This part carries a robot vacuum's sweeping roller and leads its dust up to the bin, riding on the floor under its own weight. Datum is its swing axis; sizes are in mm ahead, up and sideways from there.

- Chassis: half-round seats 4.6 in diameter, centred 91.5 either side, closed by screwed-on steel keepers 2.4 above the axis; floor 2.5 below the axis, open from 10 to 75 ahead and 88.5 either side.
- Roller: axis 49 ahead and 4 up, 42 across the bristles, 148 long.
- Left end: a gear case lies against the plane 76.5 from the middle, with 2.2 mm screws 17 ahead and behind the roller's axis and 20 above it.
- Right end: a bearing cap 18 wide and 8 long.
- Bin inlet: 54 × 15, centred 33.5 up; its seal seats 12 ahead.
- Guard below: hooks 28.7 either side at the front, sprung catches 39 to 47 either side, 20 ahead.

The roller must rise 4 and drop 1.6, between fixed stops. Dust, hair and damp; 60,000 a year.

Chamber, duct and pivots need to stay in line, so I make them one ABS moulding.

The chamber has a radius of 22 mm, 1 mm outside the bristles, with a wall of about 1.7 mm. The duct rises from its roof to the 54 × 15 mm outlet. It is left open on its sloping top so the mould can form it; a cover welded on at 24° closes it.

Stubs of 4.4 mm diameter turn in the chassis seats. The arms that carry them run 20 mm past the axis, and their tails land on the chassis floor after 4.7°, which is 4 mm of lift at the roller. Two tabs 76.7 mm ahead come down on the same floor after 1.9°, or 1.6 mm of drop. No separate stops are needed.

Slots 6 mm wide take the guard's hooks, and two openings have ledges for its catches. Slides form the end face for the gear case, the outlet and the hook slots.

The model, in build123d:

```python
"""Brush housing. Roller chamber, duct and hinge arms in one.

The ground is z = 0, and the swing axis runs along x at y = 0, z = 17. The front is toward -y, the left toward +x.
"""

from math import acos, atan2, cos, hypot, pi, radians, sin, tan
from build123d import *

SIDES = (1, -1)  # left, right
WALL, SHELL = 2, 2.5  # small mouldings, large shells
DRAFT = 1
RIB_DRAFT = 0.6
SHUT_OFF = 3  # lean of the faces along which a mould's halves close on each other
ROOT_R = 0.5
LARGE, SMALL = 2.9, 2.2  # thread-forming screws
PILOT = {LARGE: 2.3, SMALL: 1.75}
TOP_Z = 90
FLOOR_Z = 12
STUB_D = 4.4
ROLLER_Y = -49
ROLLER_Z = 21
CHAMBER_R, CHAMBER_HALF = 22, 76.5
GUARD_HALF = 87.5
GUARD_Z = (5, 7)
BAR_X = 28.7
CATCH_X = 39
CATCH_Y = -20
CATCH_HALF = 4
CHAMBER_OUTER = CHAMBER_R + 1.7
HOOK_SLOT_Z = (9.5, 12.5)
CATCH_LEDGE_X = CATCH_X + 7.25
CATCH_LEDGE_Z = 10.5
GUARD_SWING = 18
FLOAT_Y, FLOAT_Z, FLOAT_LIFT, FLOAT_TAIL, FLOAT_TAB_Y = 0, 17, 4.7, 20, ROLLER_Y - CHAMBER_OUTER - 4
FLOAT_KEEPER_X = 91.5
OUTLET_HALF, OUTLET_Z, BACK_Y = 27, (43, 58), -12
DUCT_START, DUCT_SLOPE = (-58, 43.5), 24
DRIVE_SCREWS = [(17, 20), (-17, 20)]


def oblong(x, y, z, r, shrink=0.0):
    """A rectangle's outline at height z, with corners of radius r, set in by shrink."""
    (x0, x1), (y0, y1) = sorted(x), sorted(y)
    wire = Wire.make_rect(x1 - x0 - 2 * shrink, y1 - y0 - 2 * shrink, Plane(((x0 + x1) / 2, (y0 + y1) / 2, z)))
    return Face(wire).fillet_2d(max(r - shrink, 0.2), wire.vertices()).outer_wire() if r else wire


class Block(BasePartObject):
    """A block that spans x and y at z[0] and narrows by its draft toward z[1]."""

    def __init__(self, x, y, z, r=0, draft=DRAFT, mode=Mode.ADD):
        shrink = abs(z[1] - z[0]) * tan(radians(draft))
        super().__init__(Solid.make_loft([oblong(x, y, z[0], r), oblong(x, y, z[1], r, shrink)], ruled=True), mode=mode)


class Post(BasePartObject):
    """A round post or cored hole of diameter d at z[0] that narrows by its draft toward z[1]."""

    def __init__(self, d, z, draft=0.0, mode=Mode.ADD):
        height, foot = abs(z[1] - z[0]), Plane((0, 0, z[0]), (1, 0, 0), (0, 0, z[1] - z[0]))
        post = Solid.make_cone(d / 2, d / 2 - height * tan(radians(draft)), height, foot) if draft else Solid.make_cylinder(d / 2, height, foot)
        super().__init__(post, mode=mode)


def both(half):
    return -half, half


def about(middle, half):
    return middle - half, middle + half


def sided(side, span):
    return tuple(side * v for v in span)


def outline(points, plane=Plane.XY):
    """A flat face through the points; a third number rounds that corner."""
    face = Face(Wire.make_polygon([p[:2] for p in points]))
    for p in (p for p in points if len(p) > 2):
        face = face.fillet_2d(p[2], [face.vertices().sort_by_distance((*p[:2], 0))[0]])
    return plane * (face if face.normal_at().Z > 0 else -face)


def slab(face, z, draft=0.0):
    """A face of the xy plane as a solid from z[0] to z[1]."""
    face = Pos(0, 0, z[0]) * face
    if z[1] < z[0]:
        face = -face
    return Solid.extrude_taper(face, (0, 0, z[1] - z[0]), draft) if draft else Solid.extrude(face, (0, 0, z[1] - z[0]))


def rounded(body, r, end):
    """The body with its lowest (0) or highest (-1) edges rounded."""
    return body.solid().fillet(r, body.edges().group_by(Axis.Z)[end])


def rounded_ends(body, r):
    """The body with the edges of both its ends along x rounded."""
    faces = body.faces().sort_by(Axis.X)
    return body.solid().fillet(r, [*faces[0].edges(), *faces[-1].edges()])


def level(edges, z):
    """The edges that lie flat at a height."""
    return edges.filter_by(lambda edge: all(abs((edge @ t).Z - z) < 1e-3 for t in (0, 0.5, 1)))


def hull(circles):
    """The outline of a belt round circles (x, y, r) that are listed counterclockwise."""
    pairs = list(zip(circles, [*circles[1:], circles[0]]))
    normals = [atan2(b[1] - a[1], b[0] - a[0]) - acos((a[2] - b[2]) / hypot(b[0] - a[0], b[1] - a[1])) for a, b in pairs]
    on = lambda c, t: (c[0] + c[2] * cos(t), c[1] + c[2] * sin(t))
    edges = []
    for (a, b), before, t in zip(pairs, [normals[-1], *normals], normals):
        edges += [Edge.make_three_point_arc(on(a, before), on(a, before + (t - before) % (2 * pi) / 2), on(a, t)), Edge.make_line(on(a, t), on(b, t))]
    return Face(Wire(edges))


def tunnel(r, half, foot, draft):
    """An arch over the roller, open or standing at the height foot."""
    arch = Plane.YZ * slab(hull([(ROLLER_Y, ROLLER_Z, r), (ROLLER_Y, ROLLER_Z - 30, r + 0.35)]), both(100))
    return arch & Block(both(half), both(100), (foot, 60), draft=draft, mode=Mode.PRIVATE)


def catch_hole(side):
    """The opening in the housing's deck for a catch of the guard; its floor is the ledge that the barb holds on."""
    return Block(sided(side, (CATCH_X + 0.25, CATCH_LEDGE_X + 3)), about(CATCH_Y, CATCH_HALF + 0.4), (CATCH_LEDGE_Z, 19), draft=-SHUT_OFF, mode=Mode.PRIVATE)


def swing_relief():
    """The room that the guard's front edge needs as it swings on its hooks."""
    y, z = ROLLER_Y - CHAMBER_R - 0.4, GUARD_Z[1]
    return Plane.YZ * slab(outline([(y + 1, z - tan(radians(GUARD_SWING + 2))), (y - 3, z + 3 * tan(radians(GUARD_SWING + 2))), (y - 3, z - 1)]), both(100))


foot, outer, deck = GUARD_Z[1], CHAMBER_OUTER, (FLOOR_Z + SHELL + FLOAT_TAIL * tan(radians(FLOAT_LIFT)), 18)
back_wall, inner_back, corner = ROLLER_Y + outer, BACK_Y - 2.3, 0.8
seat = lambda y: DUCT_START[1] + (y - DUCT_START[0]) * tan(radians(DUCT_SLOPE))
with BuildPart() as housing:
    add(tunnel(outer, CHAMBER_HALF + WALL, FLOAT_Z, DRAFT))
    Block(both(CHAMBER_HALF + WALL), about(ROLLER_Y, outer + 0.05), (FLOAT_Z, foot), draft=RIB_DRAFT)
    for end in (foot, 35):  # pocket of the bearing cap
        cap = Block((-GUARD_HALF + 0.3, -CHAMBER_HALF), about(ROLLER_Y, 11.2), (FLOAT_Z, end), mode=Mode.PRIVATE)
        add(cap & Plane.YZ * slab(hull([(ROLLER_Y, ROLLER_Z, 11.3), (ROLLER_Y, -10, 14)]), both(100)))
    end_wall = housing.edges().filter_by_position(Axis.X, *about(-CHAMBER_HALF - WALL, 0.4)).filter_by_position(Axis.Y, *about(ROLLER_Y, 12))
    fillet(end_wall.filter_by_position(Axis.Z, foot + 1, 35).filter_by(lambda edge: edge.bounding_box().size.Y < 23), ROOT_R)
    for end in (foot, 66):  # back plate
        Block(both(CHAMBER_HALF - 0.5), (inner_back, BACK_Y), (FLOAT_Z, end), draft=0.55)
    Block(both(CHAMBER_HALF), (back_wall - 1, BACK_Y - 1), deck, draft=0)
    fillet([edge for z in deck for edge in level(housing.edges(Select.NEW), z) if edge.length > CHAMBER_HALF], corner)
    duct = Plane.YZ * slab(outline([(DUCT_START[0], FLOAT_Z), DUCT_START, (BACK_Y - 1.2, seat(BACK_Y - 1.2)), (BACK_Y - 1.2, FLOAT_Z)]), both(40))
    add(duct & Block(both(OUTLET_HALF + 4), (DUCT_START[0], 0), (FLOAT_Z, 70), draft=RIB_DRAFT, mode=Mode.PRIVATE))
    fillet(housing.edges(Select.NEW).filter_by(lambda edge: abs(edge.center().X) > OUTLET_HALF), ROOT_R)
    for s in SIDES:
        Block(sided(s, (CHAMBER_HALF - 2, GUARD_HALF - 1)), (back_wall + 2, BACK_Y), deck, draft=0)
        Block(sided(s, (CHAMBER_HALF - 2.6, CHAMBER_HALF - 1)), (back_wall - 1, BACK_Y - 1), (FLOAT_Z, 24), draft=RIB_DRAFT)  # ribs between chamber, back plate and arm
        Block(sided(s, (CHAMBER_HALF - 2, GUARD_HALF - 2)), (back_wall + 2.35, BACK_Y - 0.3), (FLOAT_Z, 23.6), draft=RIB_DRAFT)
        cell = Block(sided(s, (CHAMBER_HALF - 0.9, GUARD_HALF - 4.1)), (back_wall + 4.1, inner_back - 0.1), (deck[1], 24), r=1.2, draft=-RIB_DRAFT, mode=Mode.PRIVATE)
        add(rounded(cell, corner, 0), mode=Mode.SUBTRACT)
        for end in (deck[0], 24):
            Block(sided(s, (GUARD_HALF - 4, GUARD_HALF - 0.5)), (back_wall + 2, FLOAT_Y + FLOAT_TAIL), (FLOAT_Z, end))
        with Locations(Plane.YZ * Pos(FLOAT_Y, FLOAT_Z)):
            Post(STUB_D, sided(s, (GUARD_HALF - 2, FLOAT_KEEPER_X + 3)))
        Block(about(s * 56, 1.5), (FLOAT_TAB_Y, ROLLER_Y - outer + 1), (FLOAT_Z, FLOAT_Z + SHELL), draft=0)  # lower stop
        for x in ((CATCH_X - 1.9, CATCH_X - 0.15), (CATCH_LEDGE_X - 0.1, CATCH_LEDGE_X + 2.4)):  # walls that place and hold the guard's catch
            Block(sided(s, x), (back_wall - 1, BACK_Y - 1), (FLOAT_Z, foot + 1), draft=RIB_DRAFT)
    for y, z in DRIVE_SCREWS:
        boss = Plane.YZ * slab(hull([(ROLLER_Y + y, ROLLER_Z + z, 2.2), (ROLLER_Y + y, ROLLER_Z + 8, 2.45)]), (CHAMBER_HALF - 10, CHAMBER_HALF))
        add(boss & Block((CHAMBER_HALF - 9, 90), both(100), (ROLLER_Z, 60), mode=Mode.PRIVATE))
    Block((CHAMBER_HALF, 100), (-100, back_wall + 1), (0, 70), draft=0, mode=Mode.SUBTRACT)
    chamber = tunnel(CHAMBER_R, CHAMBER_HALF + 0.3, foot - 1, RIB_DRAFT).solid()
    add(chamber.fillet(corner, chamber.faces().sort_by(Axis.X)[0].edges().filter_by_position(Axis.Z, foot, TOP_Z)), mode=Mode.SUBTRACT)
    add(tunnel(CHAMBER_R, 90, foot - 1, 0) & Block((70, 90), both(100), (0, 70), draft=0, mode=Mode.PRIVATE), mode=Mode.SUBTRACT)
    pocket = Plane.YZ * slab(hull([(ROLLER_Y, ROLLER_Z, 9.1), (ROLLER_Y, -10, 9.5)]), both(100))
    add(rounded_ends(pocket & Block((-GUARD_HALF + WALL + 0.2, -70), both(100), (foot - 1, 40), draft=RIB_DRAFT, mode=Mode.PRIVATE), ROOT_R), mode=Mode.SUBTRACT)
    trough = Plane.YZ * slab(outline([(-54.5, 30), (-55, 70), (inner_back + 0.52, 70), (inner_back + 0.26, OUTLET_Z[0]), (-28, 19), (-40, 19)]), both(40))
    add(rounded_ends(trough & Block(both(OUTLET_HALF + 1.2), both(100), (FLOAT_Z, 70), draft=-RIB_DRAFT, mode=Mode.PRIVATE), corner), mode=Mode.SUBTRACT)
    hollow = Plane.YZ * slab(outline([(back_wall + 0.2, 10), (back_wall + 0.4, 20), (inner_back - 0.4, 38, 0.6), (inner_back - 0.05, 10)]), both(40))
    add(rounded_ends(hollow & Block(both(OUTLET_HALF + 1.6), both(100), (10, 45), mode=Mode.PRIVATE), ROOT_R), mode=Mode.SUBTRACT)
    add(Plane.XZ * Block(both(OUTLET_HALF), OUTLET_Z, (-BACK_Y - 1, -inner_back + 0.5), r=3, draft=0, mode=Mode.PRIVATE), mode=Mode.SUBTRACT)
    for s in SIDES:  # holes for the guard's catches and hooks
        add(catch_hole(s), mode=Mode.SUBTRACT)
        Block(about(s * BAR_X, 3), about(ROLLER_Y - CHAMBER_R, 3), HOOK_SLOT_Z, draft=0, mode=Mode.SUBTRACT)
    add(swing_relief(), mode=Mode.SUBTRACT)
    under_deck = housing.edges().filter_by_position(Axis.Z, foot + 3, deck[0] + 0.1).filter_by_position(Axis.Y, back_wall - 0.5, inner_back + 0.3)
    fillet(under_deck.filter_by(lambda edge: edge.length > 5 and abs(abs(edge.center().X) - CATCH_X + 1.8) < 0.3), corner)
    with Locations(*[Plane.YZ * Pos(ROLLER_Y + y, ROLLER_Z + z) for y, z in DRIVE_SCREWS]):
        Post(PILOT[SMALL], (CHAMBER_HALF, CHAMBER_HALF - 7), mode=Mode.SUBTRACT)

result = housing.part
```
